- Holds one end of a hardened 2 mm pin in a plastic moulding and takes the end rub of a steel or brass gear.
- Measure from the moulding's seat face, on the pin's axis, positive towards the gear.
- Moulding: glass-filled nylon, with a blind seat 3.5 across and 1.5 deep in a boss 5.8 across. The seat's mouth has a 0.2 chamfer. At one end of the pin, a 2.2 hole goes 0.65 deeper than the seat.
- Pin: 2.00 mm, loose enough to be slid in by hand. It reaches the bottom of the seat or passes beyond it.
- Gear face: at +0.4, needing 0.1 of free play.
- Load: up to 160 N sideways when the drive is stalled; light thrust.
- Grease; indoor temperatures.
- Two per product, so 100,000 a year.

The bush protects plastic from a thin, heavily loaded pin. Directly in the nylon, 160 N on 2 x 1.5 mm would press with 53 MPa. Through a 3.5 mm shank the same depth would see 30 MPa. The shank is 1.4 mm long, and the chamfers on its end and the seat's mouth take 0.2 mm each, so 1.0 mm bears, at 46 MPa.

Brass bar suits a small part made 100,000 times a year: it turns quickly, and hardened steel runs on it with grease.

The shank is 3.54 mm, so it goes 0.04 mm tight into its seat, with a 0.2 mm chamfer to start it straight. A knurl helps it grip. The bore is reamed to 2.03 mm, which lets the pin slide in. The plastic behind each end of the pin keeps it captive.

A flange 4.6 mm across and 0.3 mm thick stops the bush at the seat face. It also gives the gear a metal surface to run against, at the 0.1 mm play required, and stays within the 5.8 mm boss.

The shank stops 0.1 mm short of the bottom of the 1.5 mm seat, so that the flange lands first. A 1.5 mm shank would leave no gap there: a seat moulded 0.05 mm shallow would hold the flange off and halve the gear's play. With the 1.4 mm shank the flange still lands in such a seat, with 0.05 mm to spare.

The model, in FreeCAD:

```python
"""Pin bush. The flange's gear side lies on z = 0 and takes the gear's thrust.

+Z points away from the gear, into the moulding, whose seat face is at z = 0.3."""

import FreeCAD as App
import Part
from FreeCAD import Vector

LEAD_IN = 0.3
SMALL_LEAD_IN = 0.2
CENTRE_PIN_D = 2
PIN_SLIP = 0.03
CENTRE_BORE = CENTRE_PIN_D + PIN_SLIP
BUSH_D, BUSH_LENGTH, BUSH_FLANGE_D, BUSH_FLANGE, BUSH_PRESS = 3.5, 1.4, 4.6, 0.3, 0.04  # the shank stops 0.1 short of the seat's bottom, so that the flange lands


def socket(d, depth, lead_in):
    """The cutter for a bore with a chamfered mouth, from z = 0 upward."""
    mouth = Part.makeCone(d / 2 + lead_in, d / 2, lead_in)
    bore = Part.makeCylinder(d / 2, depth - lead_in, Vector(0, 0, lead_in))
    return mouth.fuse(bore).removeSplitter()


# The shank is knurled, and drawn plain
flange = Part.makeCylinder(BUSH_FLANGE_D / 2, BUSH_FLANGE)
shank = Part.makeCylinder((BUSH_D + BUSH_PRESS) / 2, BUSH_FLANGE + BUSH_LENGTH)
bush = flange.fuse(shank).removeSplitter()
top_edges = [e for e in bush.Edges if abs(e.CenterOfMass.z - (BUSH_FLANGE + BUSH_LENGTH)) < 1e-4]
bush = bush.makeChamfer(SMALL_LEAD_IN, top_edges)
bush = bush.cut(socket(CENTRE_BORE, BUSH_FLANGE + BUSH_LENGTH, LEAD_IN))

result = bush
Part.show(result)
```
